Please close the wearer's side of the right hip housing on our exoskeleton. We build thirty a year; it is wiped with disinfectant.

Positions are from the hip axis: u up, f forward, z outboard. The outer cover's rim lies at z 10 and runs through (u, f) 0, 29.5; 62, 29.5; 80, 48; 119, 48; 135, 4; 117, −100; 38, −100; 0, −48, with 6 mm corners. Its two M3 screws arrive from outboard at 106, −78 and 56, −54, where its bosses end at z 79. Above u 114 the rim has a gap 60 wide for a moving post, which stays outboard of z 21; fingers must not get in below it.

The fixed bracket offers a face at z 15 with M4 threads at u 82, f ±22. From u 89 to 135 and f ±19 its back reaches in to z 9. A disc of 94 mm turns on the axis, z −2 to 8. The lid carries only itself and the cover.

The lid is a shallow tray from z 5 to 10 that follows the cover's rim, with a 1.8 mm skin and edge. Tall posts and a handed outline at thirty a year point to sintered PA12, painted for the wiping.

It hangs on the bracket by two countersunk M4 screws, through 10 mm bosses that rest on the bracket's face at z 15. Two 10 mm posts rise to z 79 and take M3 inserts, so the cover can be opened often without wearing a plastic thread.

A 96 mm hole leaves 1 mm round the turning disc. At the post's gap, on either side of the bracket's back, the edge rises to z 14.5, which shuts the space against fingers and stays well under the post. A pocket with 0.5 mm of room clears the bracket's back.

The part in build123d (millimetres):

```python
"""Hip lid right: X up, Y rearward (so f is -Y), Z outboard.

It is drawn as the left lid, with Y forward, and mirrored at the end.
"""

import functools
from build123d import *

SWIVEL_Z = 40
CLEAR = {3: 3.4, 4: 4.5, 5: 5.5, 6: 6.6}
SUNK = 2.24                     # an ISO 10642 head, in diameters
INSERT_D = 4
ARM_D = 94
LUG_Z = 28
LUG_END = 88
OUTER_Z = 15
WALL = 1.8
COVER_Z = 10
LID_Z = 5
BLOCK_TOP, BLOCK_REAR = 85, 100
BLOCK_THROAT = 29.5     # keeps 25 between this housing and the thigh link at full hip flexion, as ISO 13854 asks for fingers
BLOCK_OUTLINE = [(0, BLOCK_THROAT), (62, BLOCK_THROAT), (80, 48), (119, 48), (135, 4), (117, -BLOCK_REAR), (38, -BLOCK_REAR), (0, -48)]
BLOCK_SCREWS = [(106, -78), (56, -54)]
FLEX_X = 114
ROCKER, BRACKET_END, POST_OPENING = 17, 135, 60                 # ROCKER: from the moving post's hinge pin to its stop faces
BUFFER_W = 25
BUFFER_SEAT = 8
BUFFER_ROOM = 1.5
BUFFER_FLOOR = 6
POST_TOP = 140
HIP_LID_SCREWS = [(82, -22), (82, 22)]
CENTRE = [(0, 0)]


def boss(d, z0, z1, spots=CENTRE, on=Plane.XY, mode=Mode.ADD):
    with Locations(*[on.location * Pos(x, y, (z0 + z1) / 2) for x, y in spots]):
        Cylinder(d / 2, abs(z1 - z0), mode=mode)


def bore(d, z0, z1, spots=CENTRE, on=Plane.XY):
    boss(d, z0, z1, spots, on, Mode.SUBTRACT)


def pad(sketch, z0, z1, on=Plane.XY, mode=Mode.ADD):
    extrude(on.offset(z0) * sketch, z1 - z0, dir=on.z_dir, mode=mode)


def pocket(sketch, z0, z1, on=Plane.XY):
    pad(sketch, z0, z1, on, Mode.SUBTRACT)


def countersink(top_d, hole_d, z, into, spots=CENTRE):
    """A 90 degree cone in the face at z; into: 1 if the material lies above it."""
    with Locations(*[Pos(x, y, z) * Rot(0 if into > 0 else 180, 0, 0) for x, y in spots]):
        Cone(top_d / 2, hole_d / 2 - 0.2, (top_d - hole_d) / 2 + 0.2, align=(Align.CENTER, Align.CENTER, Align.MIN), mode=Mode.SUBTRACT)


def outline(corners):
    """A polygon of corners (x, y) or (x, y, radius)."""
    area = sum(a[0] * b[1] - b[0] * a[1] for a, b in zip(corners, corners[1:] + corners[:1]))
    with BuildSketch() as sketch:
        Polygon(*[c[:2] for c in corners][::1 if area > 0 else -1], align=None)
        for x, y, r in (c for c in corners if len(c) == 3):
            fillet(sketch.vertices().sort_by_distance((x, y, 0))[0], r)
    return sketch.sketch


def rounded(x0, x1, y0, y1, r):
    return outline([(x0, y0, r), (x1, y0, r), (x1, y1, r), (x0, y1, r)])


def block_plan(inset=0):
    with BuildSketch() as plan:
        add(outline([(*c, 6) for c in BLOCK_OUTLINE]))
        if inset:
            offset(amount=-inset)
    return plan.sketch


@functools.cache
def make_hip_lid_left():
    with BuildSketch() as lip:
        add(block_plan())
        add(block_plan(WALL), mode=Mode.SUBTRACT)
        add(rounded(FLEX_X, POST_TOP, 0.5 - POST_OPENING / 2, POST_OPENING / 2 - 0.5, 1), mode=Mode.INTERSECT)
    with BuildPart() as lid:
        pad(block_plan(), LID_Z, COVER_Z)
        pocket(block_plan(WALL), LID_Z + WALL, COVER_Z)
        bore(ARM_D + 2, LID_Z, COVER_Z)
        pad(lip.sketch, COVER_Z, OUTER_Z - 0.5)       # shuts the post's opening against fingers
        pocket(buffer_back(0.5), BUFFER_Z - BUFFER_FLOOR - 0.5, OUTER_Z)
        boss(10, LID_Z + 1, BLOCK_TOP - 6, BLOCK_SCREWS)
        bore(INSERT_D, BLOCK_TOP - 12, BLOCK_TOP - 6, BLOCK_SCREWS)
        boss(10, LID_Z + 1, OUTER_Z, HIP_LID_SCREWS)
        bore(CLEAR[4], LID_Z, LUG_Z, HIP_LID_SCREWS)
        countersink(SUNK * 4, CLEAR[4], LID_Z, 1, HIP_LID_SCREWS)
    return lid.part


FLOOR_Z = SWIVEL_Z - ROCKER
BUFFER_Z = FLOOR_Z - BUFFER_SEAT


def buffer_back(more=0):
    half = BUFFER_W / 2 + BUFFER_ROOM + 5 + more
    return rounded(LUG_END + 1 - more, BRACKET_END + more, -half, half, 3)


part = make_hip_lid_left()

with BuildPart() as piece:
    mirror(part, Plane.XZ)

result = piece.part
```
